A robot's wrist turns on four short pivots, two for each of its axes. Each joins an aluminium cross-piece to a lug beside it. Take the cross-piece's face as datum. Into that face goes a reamed hole, 4.5 mm in diameter and 6 mm deep; on one of the axes the wall is only 5.5 mm thick, and the hole goes through it. The lug begins 0.3 mm outside the face, is 6 mm thick and has a 5 mm bore. At one place the lug's outer face lies at the bottom of an 8.5 mm counterbore, 6.2 mm deep. The pivot must stay fast in the cross-piece, let the lug swing up to 70° each way and keep it from sliding off. With both wrist actuators at their peak, each pivot carries 1.2 kN across its axis. Near the ends of the wrist's travel the thrust of both actuators, up to 1.8 kN, can also push a lug outward along its pivot, while the opposite lug moves toward the cross-piece. Two hands make eight a year.

The pin is held at one end only, so bending decides the material. The 1.2 kN act in the middle of the lug, which is up to 3.6 mm from the face when the lug has moved outward by 0.3 mm. That makes 4.3 N m on the 4.5 mm end, or about 480 MPa. Heat-treated 42CrMo4 bears this; plain free-cutting steel could yield.

The end is 4.52 mm thick, a press fit in the reamed hole, and 5 mm long, so it stops short of the hole's end. In the cross-piece, which is 8 mm thick, the fit presses with about 130 MPa on 66 mm². At a friction of 0.15 that holds 1.3 kN along the pin, so the 1.8 kN must not come on the head. The step to the journal sits on the cross-piece's face and sets the depth when the pin is pressed in. The journal is 4.97 mm, which runs freely in the lug. At 6.8 mm long it leaves 0.5 mm between the lug and the head. With only 0.1 mm there, the head would take the whole thrust before the opposite lug had crossed its gap of 0.3 mm, and the pin could be drawn out by 0.2 mm. With 0.5 mm the opposite lug bears on the cross-piece, with grease between them, while the head is still 0.2 mm clear. In return, the lugs can shift 0.3 mm each way along their pivots, instead of 0.1 mm.

A flat head, 7.5 mm across and 1.5 mm thick, keeps the lug on and still drops into the counterbore. Everything is round about one axis, so the pin is turned from treated bar and parted off, and its head is then faced.

The model, in FreeCAD:

```python
"""Pivot pin."""

import FreeCAD as App
import Part
from FreeCAD import Vector


def half_section(*corners):
    """The half section of a turned piece, from corners (diameter, z) or (diameter, z, chamfer)."""
    points, drawn = [Vector(c[0] / 2, 0, c[1]) for c in corners], []
    for k, (corner, here) in enumerate(zip(corners, points)):
        sides = (points[k - 1], points[(k + 1) % len(points)]) if len(corner) == 3 else ()
        drawn += [here + (side - here).normalize() * corner[2] for side in sides] or [here]
    return Part.Face(Part.makePolygon(drawn + drawn[:1]))


SNUG = 0.02
RUN = 0.03
LUG = 6
PLAY = 0.3
PIVOT_D, PIVOT_END, PIVOT_GRIP, PIN_HEAD = 5, 4.5, 5, 7.5
journal = PIVOT_D
end = PIVOT_END
grip = PIVOT_GRIP
length = LUG + 2 * PLAY + 0.2  # the opposite lug meets the cross-piece before this one meets the head
head = PIN_HEAD

section = half_section(
    (0, -grip),
    (end + SNUG, -grip, 0.3),
    (end + SNUG, 0),
    (journal - RUN, 0),
    (journal - RUN, length),
    (head, length),
    (head, length + 1.5, 0.3),
    (0, length + 1.5),
)

result = section.revolve(Vector(0, 0, 0), Vector(0, 0, 1), 360)
Part.show(result)
```
